This gear brings the swivel motor's torque to the hollow centre gear of a bought reducer. The centre gear has a flange 150 mm across and 14 mm thick, with a 108 mm register above it and six M8 threads on a 130 mm circle. With the flange's top face as datum, the mating idler (66 teeth, module 3, 20°) stands 189 mm away, its teeth reaching from 14 mm below to 12 mm above. The gear case has its floor 18 mm below and its roof 16 mm above; within 78 mm of the axis the roof is higher. Peak torque is 320 N m either way, at about 740 rpm in grease. One per robot makes 150 a year.

Centres of 189 mm leave 60 teeth, a pitch circle of 180 mm. A plain wheel on top of the flange would overlap the idler by only 12 mm and hit the roof at 16.

So the wheel is dished. A 152 mm recess, 12 mm deep, drops it over the flange, and a 10 mm web rests on the flange's face. The teeth are 22 mm wide and lie from 12 mm below to 10 mm above the datum, all within the idler's. The screw heads stand under the higher roof.

The rim under the teeth is still 10 mm thick, over three modules. Tooth load is 320 / 0.09 = 3.6 kN, or 54 MPa on width times module before the form factor. That suits case-hardened 16MnCr5. The blank is turned, drilled and hobbed; after hardening the 108 mm bore is ground, so that the teeth run true.

The part in CadQuery (millimetres):

```python
"""Swivel wheel, with z up from the lower end of its teeth; the flange's top face, the brief's datum, lies at z = 12."""

import math
import cadquery as cq


def polar(radius, angle):
    return radius * math.cos(math.radians(angle)), radius * math.sin(math.radians(angle))


CLEAR = {3: 3.4, 4: 4.5, 5: 5.5, 6: 6.6, 8: 9, 10: 11, 12: 13.5, 16: 17.5, 20: 22}
BACKLASH = 0.2
S_MODULE = 3
S_WHEEL_TEETH = 60
S_GEAR_WIDTH = 22
S_WHEEL_WEB = 10  # the wheel is dished over the centre gear's flange
EDGE = 0.5  # chamfer on the turned edges


def tooth_gaps(module, teeth, z0, z1):
    """The gaps of a 20 degree involute gear with a tooth on x."""
    pitch = module * teeth / 2
    base, root, tip = pitch * math.cos(math.radians(20)), pitch - 1.25 * module, pitch + 1.1 * module
    roll = lambda r: math.degrees(math.tan(math.acos(base / r)) - math.acos(base / r))
    half = lambda r: 90 / teeth + math.degrees(BACKLASH / 2 / pitch) - roll(pitch) + roll(r)
    radii = [root + (tip - root) * (k / 5) ** 1.5 for k in range(6)]
    gap = (
        cq.Workplane("XY", origin=(0, 0, z0))
        .spline([polar(r, -half(r)) for r in radii])
        .threePointArc((tip, 0), polar(tip, half(tip)))
        .spline([polar(r, half(r)) for r in reversed(radii)])
        .threePointArc((root, 0), polar(root, -half(root)))
        .close()
        .extrude(z1 - z0)
        .val()
    )
    return [gap.rotate(cq.Vector(0, 0, 0), cq.Vector(0, 0, 1), (k + 0.5) * 360 / teeth) for k in range(teeth)]


outer = S_MODULE * (S_WHEEL_TEETH + 2) / 2
recess, bore = 152 / 2, 108 / 2
web_z = S_GEAR_WIDTH - S_WHEEL_WEB

# half section (r, z), with its edges chamfered
section = [
    (recess + EDGE, 0),
    (outer - EDGE, 0),
    (outer, EDGE),
    (outer, S_GEAR_WIDTH - EDGE),
    (outer - EDGE, S_GEAR_WIDTH),
    (bore + EDGE, S_GEAR_WIDTH),
    (bore, S_GEAR_WIDTH - EDGE),
    (bore, web_z + EDGE),
    (bore + EDGE, web_z),
    (recess, web_z),
    (recess, EDGE),
]

wheel = (
    cq.Workplane("XZ")
    .polyline(section)
    .close()
    .revolve(360, (0, 0, 0), (0, 1, 0))
    .copyWorkplane(cq.Workplane("XY", origin=(0, 0, S_GEAR_WIDTH)))
    .polarArray(130 / 2, 0, 360, 6)
    .hole(CLEAR[8])
)

gaps = cq.Compound.makeCompound(tooth_gaps(S_MODULE, S_WHEEL_TEETH, 0, S_GEAR_WIDTH))
result = wheel.cut(cq.Workplane(obj=gaps))
```
